A vehicle's tow pin rises by a spring and is pressed down by a crank. This block sits on the pin's foot and takes the crank's push. Datum: the pin's axis and its shoulder, which stands on the block; x is positive to the rear.

- Pin foot: 25.95 mm diameter, 18 long, with a groove 5.6 wide and 22.5 in diameter at mid-length. The pin must not shift or come out.
- The crank's roller runs on top from x = 23.4 to 34.4 and swings 26 mm to each side. If the pin jams at mid-stroke, it pushes with 310 N. The crank plate begins at x = 35.
- A 42 mm buffer washer lies on top round the pin.
- Two 8 mm shoulder screws, M6, at y = ±19 and mid-height, run in a slotted leg at x = −55.
- An inductive sensor at x = −45 needs steel within 5 mm.
- 200 a year.

The pin's foot sets the height at 18 mm. The block is milled from C45, since it needs an accurate bore, a hard-wearing roller track and threads in three sides.

To the rear it ends at x = 34, 1 mm short of the crank plate, which gives the roller nearly its full width. It is 64 mm wide, so the roller is still on the flat at 26 mm to either side. To the front it ends at x = −42, 3 mm from the sensor.

The bore is 26 mm, with a small chamfer under the pin's shoulder. An M8 thread enters from each side at mid-height, for set screws whose points lock in the pin's groove. They hold it both ways. Two M6 holes, 12 mm deep, take the guide screws in the front face.

At mid-stroke the 310 N act about 29 mm behind the axis and 26 mm to one side. If the steel on that side of the bore, 19 mm wide and drilled for its set screw, takes the 9 N m alone, it bears 10 MPa; C45 yields at about 300. The block is tumbled and blackened.

The model, in OpenSCAD:

```openscad
// Pin block. z = 0 is its underside; the pin's shoulder stands on its top, at z = 18.

$fn = 96;
eps = 0.01;

PITCH = 1;  // M6
BLOCK_H = 18;
BLOCK_X0 = -42;
BLOCK_X1 = 34;
BLOCK_HALF = 32;
SHOULDER_Y = 19;
PIN_FOOT_D = 26;

BLOCK_TAP_DEPTH = 12;

// A blind tapped hole under z = 0, with the drill's run-on and point.
module blind_hole(thread, depth) {
    core = thread - PITCH;
    drilled = depth + 3 * PITCH;
    rotate_extrude()
        polygon([
            [0, eps],
            [thread / 2, eps],
            [thread / 2, -depth],
            [core / 2, -depth],
            [core / 2, -drilled],
            [0, -drilled - 0.3 * core]
        ]);
}

BLOCK_CORNER = 4;

module outline() {
    offset(r = BLOCK_CORNER)
        offset(delta = -BLOCK_CORNER)
            translate([BLOCK_X0, -BLOCK_HALF])
                square([BLOCK_X1 - BLOCK_X0, 2 * BLOCK_HALF]);
}

module pin_bore() {
    rotate_extrude()
        polygon([
            [0, -eps],
            [PIN_FOOT_D / 2, -eps],
            [PIN_FOOT_D / 2, BLOCK_H - 0.5],
            [(PIN_FOOT_D + 1) / 2, BLOCK_H],
            [(PIN_FOOT_D + 1) / 2, BLOCK_H + eps],
            [0, BLOCK_H + eps]
        ]);
}

difference() {
    linear_extrude(BLOCK_H) outline();

    pin_bore();

    for (y = [-SHOULDER_Y, SHOULDER_Y])
        translate([BLOCK_X0, y, BLOCK_H / 2])
            rotate([0, -90, 0])
                blind_hole(6, BLOCK_TAP_DEPTH);

    translate([0, 0, BLOCK_H / 2])
        rotate([90, 0, 0])
            cylinder(d = 8, h = 2 * (BLOCK_HALF + eps), center = true);
}
```
